Along one edge of a wafer carrier's open top, this piece guides 25 wafers of 200 mm as they enter. Datum: x outward from the carrier's centre plane, y from mid-length, z down from the top face.

- Slots: 6.35 mm pitch about y 0, floors at x 101.6, 1.5 to 1.9 mm wide.
- End frames: 185.2 mm apart, 3 mm thick, tops at z 6, x 91.6 to 104.6. Each has one M2 countersunk hole at x 98.1, z 18; its screw reaches 3.1 mm in.
- A flange 6 mm thick wraps the top, with inner faces at x 106 and y ±95.6. M2 screws at z 3 reach 3 mm in, from the side at y ±85 and from the ends at x 96.1.
- Two locating pins stand at x 102.5, y ±91.5. Their spigots are 4 mm long, with a straight knurl 3.03 mm in diameter that holds when hot.

Lifting puts 16 N upward on the flange. It must survive 550 °C and drain after washing. 300 a year.

With one screw an end, the piece could turn when the flange is lifted. Its top 6 mm therefore forms a cap 191.2 mm long, whose ends rest on both frames and stop that.

It is milled from 316L bar for heat and cleaning. The body is 13 mm deep and 30 mm high. Slots 10 mm deep break into a 10 mm pocket from behind, so they drain and short cutters reach them. The frame screws' threads open into the pocket too.

Each tooth ends in a 0.3 mm crest with 30° sides, which steers a leaning wafer in. The flanks then narrow at 8° to a 0.9 mm root radius, giving a 1.8 mm floor. Both mouths are bevelled by 0.7 mm.

The pin seats are 3 mm in diameter and 5 mm deep, which gives the spigots a 0.03 mm press. A 1.5 mm drain runs down from each seat and leaves by a 1.6 mm hole through the back 7.5 mm below the top, just under the flange.

The part in build123d (millimetres):

```python
"""Pin comb.

Here x runs outward from the tips of the teeth, which are 91.6 from the carrier's centre plane.
y runs from mid-length, and z runs up from mid-height, 15 below the top face.
"""

from math import radians, tan
from build123d import *

SLOTS, PITCH = 25, 6.35
END_TO_SLOT = 25.4  # from the carrier's end at +y to the middle of slot 1
FLOOR_X = 101.6
SLOT_DEPTH, ROOT_R, FLANK_ANGLE = 10, 0.9, 8
THROAT_DEPTH = 3.5  # the flanks run parallel from the ridge to this depth
CREST, RIDGE_ANGLE = 0.3, 30  # each tooth's tip is a ridge that steers a leaning wafer in
BEVEL = 0.7  # at both mouths; inside the pocket the slots' edges are only tumbled
ROOT_DEPTH = SLOT_DEPTH - ROOT_R
THROAT = ROOT_R + (ROOT_DEPTH - THROAT_DEPTH) * tan(radians(FLANK_ANGLE))  # half width
VEE_DEPTH = (PITCH - CREST) / 2 / tan(radians(RIDGE_ANGLE))
SLOT_SPAN = (SLOTS - 1) * PITCH
LENGTH = SLOT_SPAN + 2 * END_TO_SLOT
SCREW_D = 2
CORE_D, CORE_DEPTH, THREAD_DEPTH = 1.6, 6, 4.5  # blind threads
FLANGE_X = 116
FLANGE_W = 10
FLANGE_T = 6
NOSE = 6
SIDE_SCREW_Y = 85
NOSE_SCREW_X = 4.5
FRAME_T = 3
CAP_L = LENGTH - 2 * NOSE
COMB_L, COMB_W, COMB_T = CAP_L - 2 * FRAME_T, 30, 13
LAND, END_WALL = 3.5, 4
POCKET_DEPTH, POCKET_R, POCKET_FLOOR_R = 10, 2.5, 1
TOP_COMB_SCREWS = (-3,)
TIP_X = FLOOR_X - SLOT_DEPTH
CAP_T = FLANGE_X - FLANGE_W - TIP_X
PIN_X = 102.5
PIN_Y = 91.5
SEAT_D = 3
SEAT_DEPTH = 5
EDGE_BREAK = 0.25
DRAIN_D, DRAIN_Y, DRAIN_DROP, DRAIN_L = 1.5, 91, 7.5, 3  # from each pin seat out under the flange
PIN_PLACES = [(PIN_X - TIP_X, y, COMB_W / 2) for y in (-PIN_Y, PIN_Y)]


def flank(flare_depth):
    """Depth and half width at the corners of a slot that narrows down to this depth."""
    return [(0, THROAT), (THROAT_DEPTH, THROAT), *[(depth, ROOT_R) for depth in sorted({flare_depth, ROOT_DEPTH})]]


SIDE_MOUTHS = [Pos(CAP_T + FLANGE_W, end * SIDE_SCREW_Y) * Rot(Y=90) for end in (-1, 1)]
NOSE_MOUTHS = [Pos(NOSE_SCREW_X, end * LENGTH / 2) * Rot(X=-end * 90) for end in (-1, 1)]
ON_CAP = Pos(Z=(COMB_W - FLANGE_T) / 2)
CAP_THREADS = ([ON_CAP * mouth * Pos(Z=-FLANGE_W) for mouth in SIDE_MOUTHS]
               + [ON_CAP * mouth * Pos(Z=-NOSE) for mouth in NOSE_MOUTHS])
DRAIN_INLETS = [Pos(PIN_X - TIP_X, y, COMB_W / 2) for y in (-DRAIN_Y, DRAIN_Y)]
DRAIN_OUTLETS = [Pos(COMB_T, y, COMB_W / 2 - DRAIN_DROP) * Rot(Y=90) for y in (-DRAIN_Y, DRAIN_Y)]


def pocketed_bar(lower_land, upper_land, screws):
    """A bar pocketed from behind, so that its slots and threads break through and drain."""
    with BuildPart() as bar:
        Box(COMB_T, COMB_L, COMB_W, align=(Align.MIN, Align.CENTER, Align.CENTER))
        with BuildSketch(Plane.YZ.offset(COMB_T)):
            with Locations((0, (lower_land - upper_land) / 2)):
                RectangleRounded(COMB_L - 2 * END_WALL, COMB_W - lower_land - upper_land, POCKET_R)
        pocket = extrude(amount=-POCKET_DEPTH, mode=Mode.PRIVATE)
        add(pocket.fillet(POCKET_FLOOR_R, pocket.edges().group_by(Axis.X)[0]), mode=Mode.SUBTRACT)
        with Locations(*[Pos(COMB_T / 2, 0, z) * Rot(X=90) for z in screws]):
            Hole(SCREW_D / 2)
    return bar.part


def vees(depth):
    """The vees between the ridges of teeth whose crests lie at this depth."""
    with BuildSketch() as row:
        with GridLocations(0, PITCH, 1, SLOTS):
            Polygon((depth, (CREST - PITCH) / 2), (depth + VEE_DEPTH, 0), (depth, (PITCH - CREST) / 2), align=None)
    return row.sketch


def comb_bar(upper_land, lower_flare, screws):
    """The slots flare from their roots in the upper land, and from the given depth in the lower."""
    bar, ridges = pocketed_bar(LAND, upper_land, screws), vees(0)
    with BuildPart() as comb:
        add(bar)
        for way, flare_depth in ((1, ROOT_DEPTH), (-1, lower_flare)):
            side = flank(flare_depth)
            with BuildSketch():
                with GridLocations(0, PITCH, 1, SLOTS):
                    Polygon(*[(x, -y) for x, y in side], *side[::-1], align=None)
                    with Locations((ROOT_DEPTH, 0)):
                        Circle(ROOT_R)
            extrude(amount=way * COMB_W / 2, mode=Mode.SUBTRACT)
        edges = comb.edges().filter_by(Plane.XY).filter_by_position(Axis.X, BEVEL, SLOT_DEPTH + BEVEL).group_by(Axis.Z)
        chamfer([edge for edge in edges[0] + edges[-1] if abs(edge.center().Y) < SLOT_SPAN / 2 + PITCH], BEVEL)
        extrude(ridges, COMB_W / 2, both=True, mode=Mode.SUBTRACT)
    return comb.part


hole_d = SEAT_D
hole_depth = SEAT_DEPTH

bar = comb_bar(FLANGE_T, ROOT_DEPTH, TOP_COMB_SCREWS)
with BuildPart() as comb:
    add(bar)
    with BuildSketch(Plane.XY.offset(COMB_W / 2)):
        Rectangle(CAP_T, CAP_L, align=(Align.MIN, Align.CENTER))
        Rectangle(COMB_T, COMB_L, align=(Align.MIN, Align.CENTER), mode=Mode.SUBTRACT)
    extrude(amount=-FLANGE_T)
    with Locations(*PIN_PLACES):
        CounterSinkHole(hole_d / 2, hole_d / 2 + EDGE_BREAK, hole_depth, counter_sink_angle=90)
    with Locations(*DRAIN_INLETS):
        Hole(DRAIN_D / 2, DRAIN_DROP)
    with Locations(*DRAIN_OUTLETS):
        Hole(CORE_D / 2, DRAIN_L)
    with Locations(*CAP_THREADS):
        Hole(SCREW_D / 2, THREAD_DEPTH)
        Hole(CORE_D / 2, CORE_DEPTH)

result = comb.part
```
